We need one piece to cover a plug-in fan module's outlet, earth it and latch it. Datum: air axis; x = 0 on the face against the spacer, handle at +x.

It is clamped between that spacer (37.6 bore, flats at z = ±15) and a 39 square housing by 3 mm screws on a 32 square. 5 mm dowels pass at (y, z) = (16, 16) and (-16, -16). The bay is 41 square; touch all four sides. Its recesses, 15 wide with floors at z = ±22.5, have latch holes 6 wide, outer edges at x = 6.9. To release, a lever presses 3.1 inward at x = 10.3, z = ±20.2. The housing's pocket there is 15 wide, and beyond z = ±15.8 the housing stands back 0.5 from the plate, over a width of 15.3; the lever's channel is 8.6 wide and ends at x = 15.5.

Pull: 40 N over both latches. A 12 mm test finger must stay out, while 5.8 l/s of air at 55 °C passes. Make 200,000 a year.

Earthing and latching both need a spring, so the whole piece is hard stainless 301 strip, 0.15 mm thick, from a progressive die and a multi-slide. Bends have a 0.6 mm radius, four thicknesses.

The plate is a honeycomb of 4.4 mm cells with 0.6 mm webs: 77% open over whole cells, yet closed to a finger. Ten fingers stand 41.8 mm across, so the bay bends each by 0.4 mm and it presses with about 1.6 N.

Each latch leaf is a 19° ramp. On it sits a hood, which the bay's edge pushes in and which then enters the hole by about 1.1 mm. Hard strip would tear if drawn, so the hood is two folded flaps with their cut edge square to the pull. Behind it the leaf steps down to a tongue 7.6 mm wide for the lever. Slits free the leaf down to z = ±15.8, which lengthens the spring. I estimate 780 MPa at full release, to be tested.

The part in CadQuery (millimetres):

```python
"""Shield. Honeycomb, ten fingers and both latch leaves in one stamping."""

from math import copysign, cos, radians, sin, tan
import cadquery as cq

PLAY = 0.2
FAN = 40
HOLES = 32
HOLE_D = 3.5
DOWEL_D = 5
SPACER_L = 7
SHIELD_T, SHIELD_R, SHIELD_HALF, PLATE = 0.15, 0.6, 19.4, 38.6
CELL_PITCH, CELL_WEB, GRILLE_R = 5, 0.6, 18.3
FINGER_RUNS = [(84, 7.1), (15, 2.6)]  # the tip stays clear of the housing in the bay
FINGER_W, SIDE_FINGER_W, FINGER_R = 12.2, 11.4, 1.8
FINGER_PITCH, SIDE_FINGER_AT = (PLATE - FINGER_W) / 2, (PLATE - SIDE_FINGER_W) / 2
LEAF_RUNS = [(71, 6.6), (106, 0.8), (-87, 6.4)]
LEAF_W = 13.6
LEAF_TONGUE_W = 7.6
LEAF_TONGUE_L = 5.8
LEAF_ROOT = 15.8
SLIT_R = 0.5
CATCH_AT, CATCH_FOLD, CATCH_RIDGE, CATCH_SPLAY, CATCH_RISE = 2, 4.4, 4.6, 28, 39
CATCH_SLIT, CATCH_NOTCH = 0.3, 1.1
DUCT_X = SPACER_L + SHIELD_T
LEG_ANGLE = 17
LEG_T = 2.1
GRIP_X = 47
GRIP_H = 4.9
GRILLE_Z = GRIP_H + (GRIP_X - DUCT_X) * tan(radians(LEG_ANGLE)) - LEG_T
CORNERS = [(y * HOLES / 2, z * HOLES / 2) for y in (1, -1) for z in (1, -1)]
DIAGONAL = CORNERS[::3]


def polar(r, angle):
    return r * cos(radians(angle)), r * sin(radians(angle))


def strip(start, first, runs, radius, thickness):
    """Section of a bent strip that sets out along +y; positive bends turn toward +x."""
    end, heading = cq.Vector(*start), 90
    stations = [(end - cq.Vector(0, first), heading), (end, heading)]
    for bend, straight in runs:
        r = copysign(radius + thickness / 2, bend)
        center = end - cq.Vector(polar(r, heading + 90))
        for angle in (heading - bend / 2, heading - bend):
            end = center + cq.Vector(polar(r, angle + 90))
            stations.append((end, angle))
        heading -= bend
        end = end + cq.Vector(polar(straight, heading))
        stations.append((end, heading))

    left, right = [
        [(p + cq.Vector(polar(side * thickness / 2, angle + 90))).toTuple()[:2] for p, angle in stations]
        for side in (1, -1)
    ]
    section = cq.Workplane("XY").moveTo(*right[0])
    for points in (left, right[::-1]):
        section = section.lineTo(*points[0]).lineTo(*points[1])
        for i in range(2, len(points), 3):
            section = section.threePointArc(points[i], points[i + 1]).lineTo(*points[i + 2])
    return section.close()


def honeycomb():
    """The cells, cut off at the duct's throat and at the latch pockets."""
    grid = [(row * CELL_PITCH * cos(radians(30)), (i + (row + 1) % 2 / 2) * CELL_PITCH) for row in range(-4, 5) for i in range(-4, 5)]
    throat = (
        cq.Workplane("YZ")
        .transformed(rotate=(0, 0, 15))
        .polygon(12, 2 * GRILLE_R / cos(radians(15)))
        .extrude(SHIELD_T)
    )
    field = (
        cq.Workplane("YZ")
        .pushPoints(grid)
        .polygon(6, (CELL_PITCH - CELL_WEB) / cos(radians(30)))
        .extrude(SHIELD_T)
        .intersect(throat)
        .intersect(cq.Workplane("YZ").rect(FAN, 2 * GRILLE_Z).extrude(SHIELD_T))
    )
    return field.solids().filter(lambda cell: cell.Volume() > CELL_PITCH * SHIELD_T)


def make_finger(width):
    """EMI finger that leans out to rub the bay's wall."""
    return (
        strip((SHIELD_T / 2, SHIELD_HALF), 0.5, FINGER_RUNS, SHIELD_R, SHIELD_T)
        .extrude(width / 2, both=True)
        .edges("not |Z")
        .edges(">X")
        .fillet(FINGER_R)
    )


def catch_fold():
    """Both ends of the line where a flap's fold begins, along the ramp and across it, and the fold's direction."""
    along = cq.Vector(polar(1, CATCH_SPLAY))
    start = cq.Vector(CATCH_AT, CATCH_SLIT / 2) + cq.Vector(polar(radians(CATCH_RISE) * (SHIELD_R + SHIELD_T / 2), CATCH_SPLAY + 90))
    return start, start + along * CATCH_FOLD, along


def make_flap():
    """Half of a catch's hood; its fold begins on the x axis, and its free end is square to the pull."""
    fold = (
        cq.Workplane("XZ", origin=(0, 0, -SHIELD_T))
        .rect(CATCH_FOLD, SHIELD_T, centered=False)
        .revolve(CATCH_RISE, (0, SHIELD_R + SHIELD_T, 0), (-1, SHIELD_R + SHIELD_T, 0))
    )
    hood = (
        cq.Workplane("XY", origin=(0, 0, -SHIELD_T))
        .polyline([(0, 0), polar(CATCH_RIDGE, -CATCH_SPLAY), (CATCH_FOLD, 0)])
        .close()
        .extrude(SHIELD_T)
        .rotate((0, 0, SHIELD_R), (-1, 0, SHIELD_R), CATCH_RISE)
    )
    return fold.union(hood)


def make_leaf():
    """Latch leaf: a ramp with a hooded catch, a step, and the tongue on which the lever bears."""
    lean, outside = 90 - LEAF_RUNS[0][0], SHIELD_R + SHIELD_T
    ramp = cq.Location((outside, SHIELD_HALF, 0), (0, 0, 1), lean) * cq.Location((0, outside, 0), (1, 0, 0), -90)
    start, end, along = catch_fold()

    # one half, below the XY plane
    leaf = strip((SHIELD_T / 2, SHIELD_HALF), 0.5, LEAF_RUNS, SHIELD_R, SHIELD_T).extrude(-LEAF_W / 2)
    shoulder = leaf.val().BoundingBox().xmax - LEAF_TONGUE_L
    leaf = leaf.cut(
        cq.Workplane("XY", origin=(shoulder, FAN / 2, -(LEAF_TONGUE_W + LEAF_W) / 2))
        .box(LEAF_W, LEAF_W, LEAF_W, centered=(False, True, True))
    )

    # the flaps' opening runs on through the crest
    nose, heel = start - along * CATCH_SLIT, end + along * CATCH_SLIT
    opening = (
        cq.Workplane(cq.Plane(ramp * cq.Location((0, 0, -CATCH_NOTCH))))
        .polyline([(nose.x, 0), (FAN / 4, 0), (FAN / 4, heel.y), (heel.x, heel.y), (nose.x, nose.y)])
        .close()
        .extrude(2 * CATCH_NOTCH)
    )
    flap = make_flap().val().moved(ramp * cq.Location(start, cq.Vector(0, 0, 1), CATCH_SPLAY))
    return leaf.cut(opening).union(cq.Workplane(obj=flap)).mirror("XY", union=True)


slit = PLATE / 2 - SIDE_FINGER_W - LEAF_W / 2
slits = (
    cq.Workplane("YZ")
    .rarray(LEAF_W + slit, PLATE, 2, 2)
    .rect(slit, PLATE - 2 * LEAF_ROOT)
    .extrude(SHIELD_T)
    .edges("|X")
    .fillet(SLIT_R)
)
shield = (
    cq.Workplane("YZ")
    .rect(PLATE, PLATE)
    .extrude(SHIELD_T)
    .cut(honeycomb())
    .cut(cq.Workplane("YZ").pushPoints(CORNERS).circle(HOLE_D / 2).extrude(SHIELD_T))
    .cut(cq.Workplane("YZ").pushPoints(DIAGONAL).circle((DOWEL_D + PLAY) / 2).extrude(SHIELD_T))
    .cut(slits)
)

finger = make_finger(FINGER_W)
for turn in (0, 180):
    for i in (-1, 0, 1):
        shield = shield.union(finger.translate((0, 0, i * FINGER_PITCH)).rotate((0, 0, 0), (1, 0, 0), turn))

side_finger = make_finger(SIDE_FINGER_W)
for turn in (90, 270):
    for i in (-1, 1):
        shield = shield.union(side_finger.translate((0, 0, i * SIDE_FINGER_AT)).rotate((0, 0, 0), (1, 0, 0), turn))

leaf = make_leaf()
for turn in (90, 270):
    shield = shield.union(leaf.rotate((0, 0, 0), (1, 0, 0), turn))

result = shield
```
